Three cast-resin current transformers stand in a row inside a 12 kV cabinet. Two of these parts carry them, one under each line of base bolts.

- Each transformer weighs 16 kg, and half of that rests on this part.
- Taking the middle of the row as datum, the M10 bolts come up from below at ±55, ±155 and ±265 mm. The threads are in the transformers.
- The part rests on two steel cross members with flat tops 50 wide, centred at ±355.
- The transformers' base lies 40 above those tops.
- Secondary wires run alongside and need tying at −300, −90 and +120.
- Dry to damp indoor air; the part is painted together with the frame.
- 1,200 a year.

The part is a small bridge with a 710 mm span and six bolts that need a spanner from below. An open channel with its flanges down suits both: the web takes the bolts, and the heads sit between the flanges.

I fold it from 2 mm DC01, cut by laser. The web is 50 wide, like the cross members, and the flanges are 40 high, which fills the given height. At 760 long its ends are flush with the members' outer edges, where it is welded.

Each transformer puts 78 N on the rail. The moment near the middle is 23 N·m. With an 11 mm bolt hole in the web, the section modulus is about 1,500 mm³, so the stress is about 15 MPa. That leaves ample reserve for transport shocks.

Three 5 mm holes in one flange, 8 from its free edge, take the cable ties.

CAD program (build123d, mm):

```python
"""Transformer rail, drawn upside down: the transformers stand on the face at z = 0, and the flanges, which point down in the cabinet, rise to z = 40. The middle of the row is x = 0."""

import math
from build123d import *

def polar(radius, angle):
    return Vector(radius * math.cos(math.radians(angle)), radius * math.sin(math.radians(angle)))


def bearing(way):
    return math.degrees(math.atan2(way.Y, way.X))


def grid(xs, ys, centre=(0, 0)):
    return [Vector(centre) + (x, y) for x in xs for y in ys]


def pair(apart):
    return -apart / 2, apart / 2


STEEL = 2
HEIGHT = 2250
RAIL_H = 50
RAIL_FLANGE = 40
UPRIGHT_W = 60
CENTRE_Y = 495
POLE_PITCH = 210
MOUNT_PITCH = 600
POLE_Y = [CENTRE_Y + k * POLE_PITCH for k in (-1, 0, 1)]
CT_BOLTS = grid(pair(260), pair(110))
BEARER_PITCH = MOUNT_PITCH + UPRIGHT_W + RAIL_H
TIE_HOLE = 5
TIE_EDGE = 8
RAIL_TIE_Y = [y - 90 for y in POLE_Y]
PLANES = {"x": (Plane.YZ, 1), "y": (Plane.XZ, -1), "z": (Plane.XY, 1)}
ORIGIN = Vector(0, 0)


def circles(d, *centres):
    with BuildSketch() as sketch:
        with Locations(*centres or [ORIGIN]):
            Circle(d / 2)
    return sketch.sketch


def folded(corners, t, radii=None):
    """The section of a folded strip, from the corners of its middle line and their inside radii."""
    corners = [Vector(corner) for corner in corners]
    ways = [bearing(b - a) for a, b in zip(corners, corners[1:])]
    with BuildSketch() as sketch:
        with BuildLine():
            for side in (-t / 2, t / 2):
                here = corners[0] + polar(side, ways[0] + 90)
                for corner, before, after, inside in zip(corners[1:], ways, ways[1:], radii or [t] * len(ways)):
                    turn = (after - before + 180) % 360 - 180
                    radius = math.copysign(inside + t / 2, turn)
                    centre = corner + polar(radius / math.cos(math.radians(turn / 2)), before + turn / 2 + 90)
                    bend = ThreePointArc(*(centre + polar(side - radius, before + turn * share + 90) for share in (0, 0.5, 1)))
                    Line(here, bend @ 0)
                    here = bend @ 1
                Line(here, corners[-1] + polar(side, ways[-1] + 90))
            for end in (0, -1):
                Line(*(corners[end] + polar(side, ways[end] + 90) for side in pair(t)))
        make_face()
    return sketch.sketch


def trough(web, flange, t, r=None):
    """A channel's section, with the outside of its web on the origin; a negative flange hangs down."""
    x, y = (web - t) / 2, math.copysign(t / 2, flange)
    return folded([(-x, flange), (-x, y), (x, y), (x, flange)], t, [r or t] * 2)


def pad(sketch, axis, start, end, mode=Mode.ADD):
    """Extrudes a sketch between two places on an axis."""
    plane, sign = PLANES[axis]
    extrude(plane.offset(sign * min(start, end)) * sketch, amount=abs(end - start), dir=plane.z_dir * sign, mode=mode)


def cut(sketch, axis="z", start=-HEIGHT, end=HEIGHT):
    pad(sketch, axis, start, end, Mode.SUBTRACT)


def channel(length, web, flange=RAIL_FLANGE, t=STEEL, holes=None, r=None):
    """Along X, with its web on z = 0."""
    with BuildPart() as piece:
        pad(trough(web, flange, t, r), "x", *pair(length))
        if holes:
            cut(holes, "z", -t, t)
    return piece.part


with BuildPart() as piece:
    add(channel(BEARER_PITCH + RAIL_H, RAIL_H, holes=circles(11, *((y - CENTRE_Y + bolt.Y, 0) for y in POLE_Y for bolt in CT_BOLTS[:2]))))
    cut(circles(TIE_HOLE, *grid(RAIL_TIE_Y, (RAIL_FLANGE - TIE_EDGE,), (-CENTRE_Y, 0))), "y", -RAIL_H, 0)

result = piece.part
```
